This is the right half of the silver cover over a toy robot's foot; a mirrored half meets it on the foot's middle plane. Measure from the ankle axis and that plane. The gearbox inside offers two pegs, 3.8 mm thick and 2.6 mm long, with shoulders 19.2 mm from the plane: one 27 mm ahead and 17 mm below the axis, one 30 mm behind and 17 mm below. The cover's lower edge tucks inside a sole shell 1.8 mm thick, which follows the foot's outer form, 84 mm ahead, 51 mm behind and 46 mm to the side. Inside the sole stand two peg bosses, 6.6 mm across and 42.6 mm below the axis, one 27 mm ahead and one 2.4 mm behind, and at the heel a 6.7 mm screw boss, 41 mm behind and 41.3 mm below. The shin's round ankle, 43 mm across and reaching 38.5 mm out, rocks up to 5° in the cover. With it rocks the shin's lower end, some 65 mm long and reaching 31 mm out, which dips into the cover's top to 7 mm below the axis. It sees knocks and a child's grip but no weight. 200,000 a year are wanted.

A visible cover without load suits ABS, moulded in a two-plate tool and sprayed silver on its show side.

The outer face lies 2.05 mm under the foot's form. That leaves 0.25 mm to the sole's inside, so the closed sole traps the cover and no screw is needed. The wall is 2.1 mm, and 2.6 mm at the raised bands, but only 1.6 mm in the recessed flank and 1.2 mm under the dimples.

Two bosses drop onto the gearbox's pegs. The front one has a round 3.95 mm hole that locates. The rear one is a slot 0.6 mm longer than wide, which stops rotation but takes up scatter in the pegs' distance.

The ankle opening narrows from 44.5 mm at the split to 43.8 mm near the outside and stays at least 0.5 mm clear of the shin, and a flared scoop follows the disc's outer edge. The top is cut away round the shin's lower end, 1.2 mm outside the shin's form and over 3 mm below its edge, as rocking by 5° lowers the ends of that edge by 2.8 mm. The lower edge is cut away in steps, clear of the sole's bosses. A recessed flank, two dimples and raised bands over instep and heel shape the outside; as the opening narrows outward, the mould's core shuts off in it without a slide.

The model, in CadQuery:

```python
"""Foot upper right. The origin is on the ankle axis, in the foot's middle plane; X runs backward, Y up, and this half lies toward -Z."""

import math
import cadquery as cq

DRAFT, RIB_DRAFT = 1, 0.6
SEAT = 0.1
BELOW, ABOVE = -4, 50  # ribs and bosses run between these heights, as far as the shell has room
PEG_D, PEG_H, PEG_SLOT = 3.8, 2.6, 0.6  # a slot so much longer than wide takes up the scatter of two pegs' distance
SHIN = [(-29.5, 70, 4), (-30, 48, 60), (-36.5, 19, 60), (-40, 6.5, 7), (-33, 0.5, 8), (-31, -16, 5), (31, -16, 5), (33.5, -1, 8), (38.5, 10, 16), (34, 35, 50), (14, 64, 20), (13, 70, 4)]
SHIN_ROWS = [(10, 0.4, 0.5, 0.3, 0.3), (20, 1.2, 2.5, 0.6, 0.6), (27, 4, 9, 1.2, 1.2), (31, 13, 20, 7, 7), (32, 28, 30, 30, 30)]
SHIN_SWELL = [(-16, 0.96), (8, 1), (30, 0.88), (55, 0.75), (70, 0.72)]
SHIN_HEM = -7
ANKLE_R = 21.5
FOOT = [(-84.5, -49.3, 7), (51, -49.3, 7), (48, -31, 20), (37, -4, 12), (28, 1, 10), (-42, 2, 40), (-66, -7, 30), (-83, -27, 22)]
FOOT_ROWS = [(12, 0.8, 0.4, 0.25, 0.3), (25, 4.5, 1.6, 0.5, 1.2), (37.5, 12, 10, 0.9, 3), (43.5, 26, 19, 2.2, 8), (45, 48, 38, 10, 18)]
FOOT_SWELL = [(-50, 1), (-38, 0.99), (-18, 0.9), (3, 0.77)]
FOOT_ALONG = [(-85, 1.05), (-45, 1.04), (0, 0.97), (52, 0.9)]
FOOT_WALL = 1.8
FOOT_STEP, FOOT_DIMPLES, UPPER_HEM = 2.05, [((22.5, -28.5), 9), ((13.5, -32), 6)], -41
FOOT_BANDS, FOOT_BAND_RISE = [((-62.3, -30, -20, 10), 15), ((25, 60, -31.3, 10), 19)], 0.5  # up instep and heel: span, half width
FOOT_FLANK = [(-70, -50, 0), (-70, -24, 0), (-44, -15, 30), (-18, -13, 0), (20, -13, 0), (27, -16, 4), (33, -50, 0)]
FOOT_CASE_H = 11.2
SKIN_TOLERANCE = 0.03


def tan(angle):
    return math.tan(math.radians(angle))


def oblong(x0, x1, y0, y1, r=0):
    return [(x0, y0, r), (x1, y0, r), (x1, y1, r), (x0, y1, r)]


def outline(corners, grow=0.0, z=0.0):
    """The closed wire round corners (x, y, radius), grown outward."""
    points = [cq.Vector(c[0], c[1], z) for c in corners]
    pairs = list(zip(points, points[1:] + points[:1]))
    sense = math.copysign(1, sum(a.cross(b).z for a, b in pairs))
    ways = [(b - a).normalized() for a, b in pairs]
    turns = [math.atan2(ways[k - 1].cross(w).z, ways[k - 1].dot(w)) * sense for k, w in enumerate(ways)]
    legs = [c[2] * abs(math.tan(t / 2)) for c, t in zip(corners, turns)]
    room = [min(1, 0.9 * (b - a).Length / (legs[k] + legs[(k + 1) % len(legs)] + 1e-9)) for k, (a, b) in enumerate(pairs)]
    ends = []
    for k, point in enumerate(points):
        before, after, half = ways[k - 1], ways[k], turns[k] / 2
        out = (before + after).cross(cq.Vector(0, 0, sense)).normalized()
        point = point + out * (grow / math.cos(half))
        if not corners[k][2] or abs(half) < 1e-3:
            ends.append([point])
            continue
        r = max(corners[k][2] * min(room[k - 1], room[k]) + math.copysign(1, half) * grow, 0.2)
        leg = r * abs(math.tan(half))
        ends.append([point - before * leg, point - out * math.copysign(r / math.cos(half) - r, half), point + after * leg])
    edges = []
    for here, following in zip(ends, ends[1:] + ends[:1]):
        if len(here) == 3:
            edges.append(cq.Edge.makeThreePointArc(*here))
        edges.append(cq.Edge.makeLine(here[-1], following[0]))
    return cq.Wire.assembleEdges(edges)


def slab(corners, z0=BELOW, z1=ABOVE, draft=DRAFT, true_at=None):
    """The outline raised from z0 to z1. It narrows upward by the draft, and has its sizes at the height true_at (z0 if left out)."""
    true_at = z0 if true_at is None else true_at
    low, high = (outline(corners, -(z - true_at) * tan(draft), z) for z in (z0, z1))
    if any(r for _, _, r in corners):
        return cq.Solid.makeLoft([low, high], True)
    sides = [
        cq.Wire.makePolygon([a.startPoint(), a.endPoint(), b.endPoint(), b.startPoint()], close=True)
        for a, b in zip(low.Edges(), high.Edges())
    ]
    faces = [cq.Face.makeFromWires(wire) for wire in (low, *sides, high)]
    return cq.Solid.makeSolid(cq.Shell.makeShell(faces)).fix()


def pin(at, d, z0, z1, draft):
    """A round of diameter d at z0 that narrows toward z1 by the draft."""
    return cq.Solid.makeCone(d / 2, d / 2 - (z1 - z0) * tan(draft), z1 - z0, cq.Vector(at[0], at[1], z0))


def eased(table, at):
    """The value at a place, on a smooth curve through the table that never overshoots."""
    if not table:
        return 1
    places, values = zip(*table)
    rates = [(v1 - v0) / (p1 - p0) for (p0, v0), (p1, v1) in zip(table, table[1:])]
    slopes = [rates[0], *(2 * p * q / (p + q) if p * q > 0 else 0 for p, q in zip(rates, rates[1:])), rates[-1]]
    k = min(max(sum(place <= at for place in places) - 1, 0), len(rates) - 1)
    h = places[k + 1] - places[k]
    t = (at - places[k]) / h
    return (1 + 2 * t) * (1 - t) ** 2 * values[k] + t * (1 - t) ** 2 * h * slopes[k] + t * t * (3 - 2 * t) * values[k + 1] + t * t * (t - 1) * h * slopes[k + 1]


def traced(corners, count):
    """Points round the outline, closer together where it turns."""
    fine = 8 * count
    points = outline(corners).positions([k / fine for k in range(fine)])
    turns = [math.degrees((points[k] - points[k - 1]).getAngle(points[(k + 1) % fine] - points[k])) for k in range(fine)]
    weights = [500 / fine + sum(turns[(k + j) % fine] * (7 - abs(j)) for j in range(-6, 7)) / 49 for k in range(fine)]
    run = [0]
    for weight in weights:
        run.append(run[-1] + weight)
    spots = []
    for s in [run[-1] * k / count for k in range(count)]:
        k = sum(r <= s for r in run) - 1
        spots.append(points[k] + (points[(k + 1) % fine] - points[k]) * ((s - run[k]) / weights[k]))
    return spots


def pillow(corners, rows, swell=None, across=None, depth=0.0, count=48):
    """A sculpted half body: the outline, lofted up through rows that draw it in, and closed at the last row's height.
    swell and across scale its height along Y and along X.
    It reaches a little past the seam. With a depth it is the same body that far under the skin."""
    rim = traced(corners, count)
    x0, x1 = min(p.x for p in rim), max(p.x for p in rim)
    y0, y1 = min(p.y for p in rim), max(p.y for p in rim)
    boxes = [(0, x0, x1, y0, y1)] + [(z, x0 + a, x1 - b, y0 + c, y1 - d) for z, a, b, c, d in rows]
    top, a, b, c, d = rows[-1]
    boxes.append((top, x0 + (x1 - x0) * 0.97 * a / (a + b), x1 - (x1 - x0) * 0.97 * b / (a + b), y0 + (y1 - y0) * 0.97 * c / (c + d), y1 - (y1 - y0) * 0.97 * d / (c + d)))

    def mix(a, b, t):
        return [p + (q - p) * t for p, q in zip(a, b)]

    joints = [boxes[0], *(mix(a, b, 0.5) for a, b in zip(boxes[1:-2], boxes[2:-1])), boxes[-1]]

    def box(t):
        k = min(int(t), len(joints) - 2)
        return mix(mix(joints[k], boxes[k + 1], t - k), mix(boxes[k + 1], joints[k + 1], t - k), t - k)

    def ring(t):
        z, a, b, c, d = box(t)
        flat = [(a + (p.x - x0) * (b - a) / (x1 - x0), c + (p.y - y0) * (d - c) / (y1 - y0)) for p in rim]
        return [cq.Vector(u, v, z * eased(swell, v) * eased(across, u)) for u, v in flat]

    rings, normals = [], []
    for t in [k / 6 for k in range(6 * (len(joints) - 1) + 1)]:
        points, higher = ring(t), ring(t + 0.001)
        normals.append([(points[(k + 1) % count] - points[k - 1]).cross(higher[k] - p).normalized().toTuple() for k, p in enumerate(points)])
        rings.append(points)
    for _ in range(4):  # evened out, so that the inside doesn't fold under a tight corner
        bands = zip([normals[0], *normals], normals, [*normals[1:], normals[-1]])
        normals = [[[sum(axis) for axis in zip(*(row[(k + j) % count] for row in band for j in (-1, 0, 1)))] for k in range(count)] for band in bands]
    rings = [[p - cq.Vector(*n).normalized() * depth for p, n in zip(points, row)] for points, row in zip(rings, normals)]
    rings[0] = [cq.Vector(p.x, p.y, -1 - 0.3 * depth) for p in rings[0]]
    middle = sum(rings[-1], cq.Vector()) * (1 / count)
    up = sum((cq.Vector(*n) for n in normals[-1]), cq.Vector()).normalized()
    rings[-1] = [p - up * (p - middle).dot(up) for p in rings[-1]]
    skin = cq.Face.makeSplineApprox([smooth_ring(points) for points in rings], tol=SKIN_TOLERANCE, minDeg=3, maxDeg=3)
    ends = [cq.Face.makeFromWires(cq.Wire.assembleEdges([edge])) for edge in skin.Edges() if edge.IsClosed()]
    return cq.Solid.makeSolid(cq.Shell.makeShell([skin, *ends]))


def smooth_ring(poles):
    """Points on the closed cubic spline of these poles."""
    p, points = [pole.toTuple() for pole in poles], []
    for k in range(len(p) + 1):
        four = list(zip(*(p[(k + j) % len(p)] for j in (-1, 0, 1, 2))))
        points.append(cq.Vector(*((a + 4 * b + c) / 6 for a, b, c, _ in four)))
        points.append(cq.Vector(*((a + 23 * b + 23 * c + d) / 48 for a, b, c, d in four)))
    return points[:-1]


def height(body, x, y):
    """How high the body stands at a place."""
    inside = cq.Edge.makeLine(cq.Vector(x, y, -20), cq.Vector(x, y, ABOVE)).intersect(body)
    return max(vertex.Z for vertex in inside.Vertices())


def joined(*solids):
    """Ribs, or openings, as one feature."""
    return cq.Workplane().newObject(solids).combine()


def etched(marks, floor):
    """What lies in the marks and above the floor, a body just under the skin: shallow recesses of even depth."""
    return joined(*marks).cut(floor)


def core(at, d, z, room):
    """Cores a boss out, from z to the top of the shell's room."""
    (x, y), r = at, d / 2
    top = min(height(room, x + dx, y + dy) for dx, dy in ((r, 0), (0, r), (-r, 0), (0, -r)))
    return pin(at, d, z, top, RIB_DRAFT)


def sockets(places, z, room):
    """Bosses that hang down to z, and their holes for a gear case's two pegs. The first hole locates; the second, a slot along X, only clocks."""
    (first, second), d, span = places, PEG_D + 1.5 * SEAT, (z - 1, z + PEG_H + 0.4, RIB_DRAFT)
    x, y = second
    slot = oblong(x - (PEG_SLOT + d) / 2, x + (PEG_SLOT + d) / 2, y - d / 2, y + d / 2, d / 2)
    holes = [pin(first, d, *span), core(first, PEG_D - 0.4, z, room), slab(slot, *span), core(second, PEG_D - 0.4, z, room)]
    return [pin(at, PEG_D + 2.8, z, ABOVE, -RIB_DRAFT) for at in places], holes


UPPER_PEGS = [(-27, -17), (30, -17)]


def shin_skin(depth=0.0):
    return pillow(SHIN, SHIN_ROWS, SHIN_SWELL, depth=depth, count=60)


def foot_skin(depth=0.0):
    return pillow(FOOT, FOOT_ROWS, FOOT_SWELL, FOOT_ALONG, depth=depth)


def ankle_scoop(grow):
    profile = [(ANKLE_R + 0.3 + grow, 34.6 - grow), (ANKLE_R + 5.5 + grow, 40 - grow), (ANKLE_R + 9 + grow, 46)]
    return cq.Workplane("XZ").polyline([(0, 34.6 - grow), *profile, (0, 46)]).close().revolve(360, (0, 0, 0), (0, 1, 0))


under_seam = cq.Workplane(origin=(0, 150, -20)).box(300, 600, 40)
bands = joined(*(slab(oblong(*span), -0.5, half) for span, half in FOOT_BANDS))
outer = (
    cq.Workplane(obj=foot_skin(FOOT_STEP))
    .cut(etched([slab(FOOT_FLANK, 27, draft=-DRAFT)], foot_skin(FOOT_STEP + 0.5)))
    .cut(etched([pin(at, d, 20, ABOVE, -DRAFT) for at, d in FOOT_DIMPLES], foot_skin(FOOT_STEP + 0.9)))
    .union(bands.intersect(foot_skin(FOOT_STEP - FOOT_BAND_RISE)))
    .cut(under_seam)
    .cut(ankle_scoop(0))
)

room = foot_skin(FOOT_STEP + FOOT_WALL + 0.3)
seats, seat_holes = sockets(UPPER_PEGS, FOOT_CASE_H + 8.05, room)
hem = [(-95, -60, 0), (60, -60, 0), (60, -36, 0), (37, -36, 0), (31, UPPER_HEM, 0), (9.4, UPPER_HEM, 0), (7.4, -38.5, 0), (-2.6, -38.5, 0), (-4.6, UPPER_HEM, 0),
       (-20, UPPER_HEM, 0), (-22, -38.5, 0), (-37, -38.5, 0), (-45, -31, 0), (-60, -29, 0), (-67, -22, 0), (-67, 10, 0), (-95, 10, 0)]
shin = cq.Workplane(obj=shin_skin(-1.2)).cut(slab(oblong(-60, 60, -40, SHIN_HEM - 3.5), -9, ABOVE, -DRAFT))
hollow = (
    cq.Workplane(obj=room)
    .cut(ankle_scoop(FOOT_WALL))
    .cut(joined(*seats))
    .union(joined(slab(hem, true_at=20), *seat_holes, pin((0, 0), 2 * ANKLE_R + 1.6, BELOW, ABOVE, RIB_DRAFT)))
    .union(shin)
)

result = outer.cut(hollow).mirror("XY")
```
